Scrap from a wire stripper collects in a clear polycarbonate tray that is part of the machine's guard. The tray is open at the back. When the guard is drawn off for emptying, the slugs must stay in, so a wall is needed there.

The opening is 98 × 30 mm with 4 mm corner radii, its centre 54 mm below the spindle. Over the middle 79 mm it has no top edge, as the guard's arch, 73 mm wide inside, opens into it with a 3 mm radius on each side; elsewhere its sides close in by 2° toward the front.

The wall also carries what locates and holds the guard on the steel front plate. Two magnets, 10 mm across and 6 long, sit 31.5 mm either side of the middle and 50 mm below the spindle, and stand out 2 mm at the back. Two pegs with 5.9 mm spigots sit 44 mm either side and 48 mm below. Both reach through the plate, and one of them presses the guard's interlock switch behind it. The magnets' whole pull passes through the wall each time the guard comes off. The wall goes in once and stays. Expect plastic dust, 5 to 40 °C and 1,000 machines a year.

A flat wall with four holes needs no mould. It is routed from 3 mm clear polycarbonate sheet, the tray's own material, so one glue suits both. Being clear, it also lets a light-curing glue set behind it.

The outline is 97.7 × 29.7 mm. Its edges are square while the tray narrows by 2°, so the size is taken from the tray 3 mm inside, less 0.05 mm a side for glue. Cut to the 98 × 30 mm of the opening, it would jam before it was flush.

The magnets sit in 10.1 mm holes, again with 0.05 mm of glue all round. The 3 mm thickness gives each of them π × 10 × 3 = 94 mm² of bonded surface against the pull. With 2 mm standing out at the back, 1 mm of magnet is left inside the tray. The pegs' spigots go into 6 mm holes.

The model, in build123d:

```python
"""Tray wall. Closes the back of the tray, so that the slugs stay in it when the guard comes off."""

import math
from build123d import *

GUARD_WALL = 2
GUARD_DRAFT = 2
TRAY_W, TRAY_TOP, TRAY_BOTTOM = 102, -37, -71
TRAY_CORNER = 6
TRAY_WALL_T = 3
GLUE = 0.05
MAGNET_D = 10
MAGNET_Y, MAGNET_H = 31.5, -50
MAGNETS = [(s * MAGNET_Y, MAGNET_H) for s in (-1, 1)]
PEG_Y, PEG_H = 44, -48
PEGS = [(s * PEG_Y, PEG_H) for s in (1, -1)]  # both locate the guard, and the first presses the interlock
PEG_SPIGOT_D = 6

inset = GUARD_WALL + GLUE + TRAY_WALL_T * math.tan(math.radians(GUARD_DRAFT))
with BuildPart() as wall:
    with BuildSketch():
        with Locations((0, (TRAY_TOP + TRAY_BOTTOM) / 2)):
            RectangleRounded(TRAY_W - 2 * inset, TRAY_TOP - TRAY_BOTTOM - 2 * inset, TRAY_CORNER - inset)
    extrude(amount=TRAY_WALL_T)
    with Locations(*MAGNETS):
        Hole(MAGNET_D / 2 + GLUE)
    with Locations(*PEGS):
        Hole(PEG_SPIGOT_D / 2)

result = wall.part
```
